Hold down two batteries in a robot that drives over kerbs. They stand one behind the other, long sides together, 263 mm over both, and weigh 21.2 kg together. Take the middle of their top faces as zero.

At 156 mm fore and aft there is a level seat with an M6 thread, 5 mm below the battery tops. Loose spacers, 12 mm long, stand on the seats and set the height of your part. Between your part and the batteries lies a foam pad of 240 × 30 mm, squeezed to 7 mm.

Lifting straps stand up from 32 mm to each side of the centre line, and the live posts, which have clip-on rubber boots, are at 72 mm. Nothing may touch either.

A jolt can throw the batteries up with 624 N. The part comes off at each battery change, with one hand tool. It is dry in there. We build 12 a year.

This is a beam held at two points 312 mm apart and pushed up along its middle 240 mm. The jolt bends it with 624/8 × (2 × 312 - 240) = 30 N m.

A flat strip of 50 × 3.2 mm has only 85 mm³ of section and would see about 350 MPa, well past the yield of 5052. With its edges bent up into 22 mm lips, the same sheet has about 750 mm³ and sees 40 MPa. The lips point up, away from the batteries, so that the pad has a flat face.

The channel is 50 mm wide, which leaves 7 mm to the lifting straps on each side. It is 336 mm long, with 12 mm beyond the centre of each 6.6 mm screw hole. The lips' corners are rounded by 3 mm for the hands that lift it out.

It is laser cut from 3.2 mm 5052 and bent twice. In the dry hull it stays uncoated. Bare metal of this length can short a battery's two posts, which are 144 mm apart, so lift it in or out only while the rubber boots are on all the posts.

The part in CadQuery (millimetres):

```python
"""Battery clamp. y runs fore and aft; z = 0 is its underside, 7 mm above the battery tops."""

import cadquery as cq

SHEET = 3.2
SHEET_BEND = 4
EDGE_R = 3
CLEAR = {3: 3.4, 4: 4.5, 5: 5.5, 6: 6.6, 8: 9}
RIB_Y = 135
RIB_FLANGE = 30
CLAMP_W, CLAMP_LIP, CLAMP_SCREW_Y = 50, 22, RIB_Y + 21


def channel(width, lip, length):
    inside = (
        cq.Workplane("XY", origin=(0, 0, SHEET))
        .box(width - 2 * SHEET, length, lip, centered=(True, True, False))
        .edges("|Y and <Z")
        .fillet(SHEET_BEND)
    )
    return (
        cq.Workplane("XY")
        .box(width, length, lip, centered=(True, True, False))
        .edges("|Y and <Z")
        .fillet(SHEET_BEND + SHEET)
        .cut(inside)
        .edges("|X and >Z")
        .fillet(EDGE_R)
    )


clamp = (
    channel(CLAMP_W, CLAMP_LIP, 2 * (RIB_Y + RIB_FLANGE + EDGE_R))
    .faces("<Z")
    .workplane(origin=(0, 0, 0))
    .pushPoints([(0, -CLAMP_SCREW_Y), (0, CLAMP_SCREW_Y)])
    .hole(CLEAR[6])
)

result = clamp
```
